An idler gear in a robot's gear case needs a fixed axle. The gear sits between two others almost in line, so both tooth forces push it the same way, 3 kN together at peak.

Heights are from the outside of the case floor:
- floor: 12 mm thick, with a 16 mm reamed hole right through;
- ball bearing in the gear: 20 x 42 x 12, from 15 to 27;
- cover plate: inner face at 59, with a blind 16 mm seat, 8 deep.

The axle stays in the case when the cover is removed. Gear and bearing then slide on from the cover's side and must be held against creeping back. Nothing may press on the cover. The room is oiled. We need 1,500 a year.

Held at both ends, the axle is a short beam rather than a cantilever. With 3 kN at the bearing and supports about 56 mm apart, the moment is some 32 N m, or 41 MPa at Ø20. The bearing's inner ring doesn't turn on it, so plain C45 is enough, turned with ground seats.

The floor end is 16.02, a press fit that keeps the axle in place with the cover off. A Ø26 collar from 12 to 15 seats on the floor and sets the bearing's height. The bearing seat is 20.01, with a snap-ring groove at 27 behind it.

Beyond 31 the diameter drops to 19, so the bearing slides freely that far. The seat is 0.01 over its bore, so the last 16 mm take a light press, with a sleeve on the inner ring to spare the balls. That misses the brief, which has the bearing slide on. An inner ring that stands still under its load needs no press, so the seat must be ground to g6 instead, 19.980 to 19.993; the snap ring still keeps the bearing from creeping back. The far end is 15.97 and enters the cover by 7 mm, 1 short of its floor. The shoulder there stops 0.3 below the cover, so nothing pushes it off.

The part in CadQuery (millimetres):

```python
"""Idler pin."""

import cadquery as cq

PRESS = 0.02  # interference of press fits, on the diameter
SNUG = 0.01  # interference of a shaft in a ball bearing (k5)
SLIP = 0.06  # play of spigots and plugged shafts, on the diameter

BEARINGS = {"6004": (20, 42, 12)}
SNAP_RING_20 = (20, 19.2, 1.75, 1.2)  # seat, floor, width, t
CASE_WALL = 12
CASE_DEPTH = 59
A4_LEVEL = 14
PIN_TIP = 7

IDLER_CLIP = A4_LEVEL + 1 + BEARINGS["6004"][2]  # a circlip and a snap ring behind its bearing hold the idler in mesh

start, end = 1, CASE_DEPTH + PIN_TIP
edge = 0.4
press = (16 + PRESS) / 2
collar = 26 / 2
seat = (20 + SNUG) / 2
neck = 19 / 2
tip = (16 - SLIP / 2) / 2

# The turned piece, as (radius, height) points
piece = (
    cq.Workplane("XZ")
    .polyline([
        (0, start),
        (press - edge, start),
        (press, start + edge),
        (press, CASE_WALL),
        (collar - edge, CASE_WALL),
        (collar, CASE_WALL + edge),
        (collar, A4_LEVEL + 1 - edge),
        (collar - edge, A4_LEVEL + 1),
        (seat, A4_LEVEL + 1),
        (seat, IDLER_CLIP + 4 - (seat - neck)),
        (neck, IDLER_CLIP + 4),
        (neck, CASE_DEPTH - 0.3 - edge),
        (neck - edge, CASE_DEPTH - 0.3),
        (tip, CASE_DEPTH - 0.3),
        (tip, end - edge),
        (tip - edge, end),
        (0, end),
    ])
    .close()
    .revolve(360, (0, 0, 0), (0, 1, 0))
)

# The square groove of the snap ring
groove = (
    cq.Workplane("XY", origin=(0, 0, IDLER_CLIP))
    .circle(SNAP_RING_20[0] / 2 + 0.2)
    .circle(SNAP_RING_20[1] / 2)
    .extrude(SNAP_RING_20[3] + 0.1)
)

result = piece.cut(groove)
```
